In a drone's three-axis camera mount, this link joins the pan motor to the roll motor. The datum is the point where the roll and tilt axes cross. The vertical pan axis lies 8 mm aft of it. The pan motor's turning face rests on the link at 36 mm height, with a 6.4 mm spigot and three M1.6 threads on a 5.5 mm radius. The roll motor, 22 mm across, seats against it 40 mm aft, facing forward on the roll axis, with a 9.2 mm spigot and three M1.6 threads on a 7 mm radius. Camera and yoke sweep a 31 mm radius round the roll axis, and the yoke's back lies 32 mm aft of the datum. A fixed wall stands 41 mm behind the pan axis, and the link swings past it. Leads with 2.8 × 1.6 mm plugs come down the pan shaft and must reach the roll motor's back. A landing pushes 7 N aft at the roll axis. Quantity: 1,500 a year.

Two flat seats at right angles make an L, so I bend it once from 2 mm aluminium 5052-H32. Laser cutting and one bend suit 1,500 a year without a press tool.

The strip is 22 mm wide, the roll motor's diameter, with round ends. Its underside at 34 mm clears the 31 mm sweep. Its rear corners swing at √(34² + 11²) = 36 mm, inside the wall at 41 mm.

On landing the bending moment is 7 N × 35 mm = 245 N·mm. Across the pan motor's holes about 15 mm of width is left, so the stress is 245 / 10 mm³ = 25 MPa, far below yield.

Holes of 6.5 and 9.3 mm centre the motors by their spigots. A 5.4 mm hole at 24 mm height takes the leads through to the back, and lies clear of the bend so that it stays round.

CAD program (FreeCAD, mm):

```python
"""Pan arm. An L of sheet from the pan motor back and down to the roll motor."""

import math
import FreeCAD as App
import Part
from FreeCAD import Vector

PAN_AHEAD = 8
BARREL_D = 22
BARREL_L = 8
WIRE_BORE = 4.4
WIRE_HOLE = WIRE_BORE + 1
ROTOR_CIRCLE, STATOR_CIRCLE = 5.5, 7  # radii of the motors' three M1.6 holes
ARM_T = 2
ARM_BEND = 3
YOKE_Y = 30
PAN_ARM_Z = 34
ROLL_Y = YOKE_Y + ARM_T + BARREL_L
PAN_WIRE_Z = 24
STATOR_PILOT = 9.2
ROTOR_PILOT = 6.4
PILOT_PLAY = 0.1


def motor_holes(origin, way, up, radius, pilot, d=1.8):
    """Three M1.6 clearance holes round the seat of a motor's spigot, the first toward up."""
    holes = [Part.makeCylinder((pilot + PILOT_PLAY) / 2, ARM_T, origin, way)]
    for k in range(3):
        spoke = App.Rotation(way, 120 * k).multVec(up)
        holes.append(Part.makeCylinder(d / 2, ARM_T, origin + spoke * radius, way))
    return holes


def round_end(origin, way, up):
    """Half a disc of sheet round a motor's seat, on the side toward up."""
    a, b = origin - Vector(r, 0, 0), origin + Vector(r, 0, 0)
    edges = [Part.Arc(a, origin + up * r, b).toShape(), Part.makeLine(b, a)]
    return Part.Face(Part.Wire(edges)).extrude(way * ARM_T)


r, outer = BARREL_D / 2, ARM_BEND + ARM_T
bend_y, bend_z = ROLL_Y - ARM_BEND, PAN_ARM_Z - ARM_BEND
c = math.cos(math.radians(45))


def p(y, z):
    return Vector(-r, y, z)


side = Part.Wire([
    Part.makeLine(p(PAN_AHEAD, PAN_ARM_Z), p(bend_y, PAN_ARM_Z)),
    Part.Arc(p(bend_y, PAN_ARM_Z), p(bend_y + ARM_BEND * c, bend_z + ARM_BEND * c), p(ROLL_Y, bend_z)).toShape(),
    Part.makeLine(p(ROLL_Y, bend_z), p(ROLL_Y, 0)),
    Part.makeLine(p(ROLL_Y, 0), p(ROLL_Y + ARM_T, 0)),
    Part.makeLine(p(ROLL_Y + ARM_T, 0), p(ROLL_Y + ARM_T, bend_z)),
    Part.Arc(p(ROLL_Y + ARM_T, bend_z), p(bend_y + outer * c, bend_z + outer * c), p(bend_y, PAN_ARM_Z + ARM_T)).toShape(),
    Part.makeLine(p(bend_y, PAN_ARM_Z + ARM_T), p(PAN_AHEAD, PAN_ARM_Z + ARM_T)),
    Part.makeLine(p(PAN_AHEAD, PAN_ARM_Z + ARM_T), p(PAN_AHEAD, PAN_ARM_Z)),
])
arm = Part.Face(side).extrude(Vector(2 * r, 0, 0))

# Each seat: its origin, the way through the sheet, and the way to its first screw
PAN_SEAT = (Vector(0, PAN_AHEAD, PAN_ARM_Z + ARM_T), Vector(0, 0, -1), Vector(0, -1, 0))
ROLL_STATOR_SEAT = (Vector(0, ROLL_Y, 0), Vector(0, 1, 0), Vector(0, 0, -1))

arm = arm.multiFuse([round_end(*PAN_SEAT), round_end(*ROLL_STATOR_SEAT)]).removeSplitter()

holes = motor_holes(*PAN_SEAT, ROTOR_CIRCLE, ROTOR_PILOT)
holes += motor_holes(*ROLL_STATOR_SEAT, STATOR_CIRCLE, STATOR_PILOT)
holes.append(Part.makeCylinder(WIRE_HOLE / 2, ARM_T, Vector(0, ROLL_Y, PAN_WIRE_Z), Vector(0, 1, 0)))

result = arm.cut(holes)
Part.show(result)
```
